A sealed 4 kW motor loses 760 W, which must be carried off by air drawn in through a grille and sent forward over the frame, whichever way the shaft turns at 2,880 rpm. Measured from a shaft shoulder towards the grille, this part sits on a 25 mm diameter, with an 8 mm wide key standing 3 mm proud from 3 to 23 mm and a retaining-ring groove starting at 26.2 mm; a bearing shield ends 3 mm behind the shoulder, and the surrounding cowl narrows from 101 mm inside radius (96 mm at its flat underside) to 70 mm at the grille, 51 mm away. The air is dusty, reaches 40 °C and carries water when the motor is hosed, and yearly demand is 20,000.

Because the motor runs both ways, the seven blades are straight and radial. They stand on a flat disc of 156 mm diameter, which passes the shield 3 mm away. Hub and blades rise from one side of the disc, so a plain two-part mould releases them.

Glass-filled polypropylene doesn't rust under hosing and is strong enough for the speed: the rim runs at 0.078 x 301.6 = 23.5 m/s, which gives about 1,130 x 23.5² = 0.6 MPa.

The blades are 36 mm high in the middle, 15 mm short of the grille, and drop to 24 mm near the rim, where the cowl narrows. They taper from 2.2 to 1.4 mm for draft.

The moulded bore has draft, so it is reamed straight to 24.92 mm and grips the shaft over the hub's full 26 mm. The keyway would cut through the 16 mm radius hub, so a local pad thickens the wall there.

CAD program (CadQuery, mm):

```python
"""Fan."""

from math import radians, tan
import cadquery as cq

KEY_W = 8
FAN_SEAT_D = 25
FAN_HUB_L = 26
FAN_R, FAN_WALL, FAN_TIGHT, BLADES, BLADE_H = 78, 2.5, 0.08, 7, 36


def lean(height, angle):
    return height * tan(radians(angle))


def fan_bore():
    """The hub's bore as moulded, with stock for the reamer, and its DIN 6885 keyway."""
    r, half = FAN_SEAT_D / 2 - 0.35, FAN_HUB_L / 2
    slack = lean(half, 0.55)
    key_h = FAN_SEAT_D / 2 + 3.3 + slack
    cone = cq.Workplane("XY").circle(r + slack).extrude(half, taper=0.55)
    keyway = (
        cq.Workplane("XY")
        .center(0, key_h / 2)
        .rect(KEY_W + 2 * slack, key_h)
        .extrude(half, taper=0.55)
    )
    return cone.union(keyway).mirror("XY", (0, 0, half), union=True)


def fan_moulding():
    hub = FAN_SEAT_D / 2 + 3.5
    foot = (FAN_WALL - 0.3) / 2
    tip = foot - BLADE_H / tan(radians(89.4))
    side = (
        cq.Workplane("XZ")
        .polyline([
            (0, 0),
            (FAN_R - 1, 0),
            (FAN_R - 2, BLADE_H - 12),
            (FAN_R - 12, BLADE_H),
            (FAN_R / 2 + 5, BLADE_H),
            (hub + 6, FAN_HUB_L - 3),
            (0, FAN_HUB_L - 3),
        ])
        .close()
        .extrude(FAN_WALL, both=True)
    )
    blade = (
        cq.Workplane("YZ", origin=(hub - 2, 0, 0))
        .polyline([(-foot, 0), (foot, 0), (tip, BLADE_H), (-tip, BLADE_H)])
        .close()
        .extrude(FAN_R)
        .intersect(side)
    )

    fan = (
        cq.Workplane("XZ")
        .polyline([
            (0, 0),
            (FAN_R, 0),
            (FAN_R, FAN_WALL),
            (hub, FAN_WALL),
            (hub - 0.4, FAN_HUB_L),
            (0, FAN_HUB_L),
        ])
        .close()
        .revolve(360, (0, 0, 0), (0, 1, 0))
    )
    # wall round the keyway
    wall = cq.Sketch().rect(KEY_W + 6, 12).vertices().fillet(2)
    fan = fan.union(
        cq.Workplane("XY", origin=(0, hub - 3, 0))
        .placeSketch(wall)
        .extrude(FAN_HUB_L, taper=1)
    )
    for i in range(BLADES):
        fan = fan.union(blade.rotate((0, 0, 0), (0, 0, 1), 90 + i * 360 / BLADES))
    return fan.cut(fan_bore())


# tight over the hub's whole length
seat = cq.Workplane("XY").circle((FAN_SEAT_D - FAN_TIGHT) / 2).extrude(FAN_HUB_L)

result = fan_moulding().cut(seat)
```
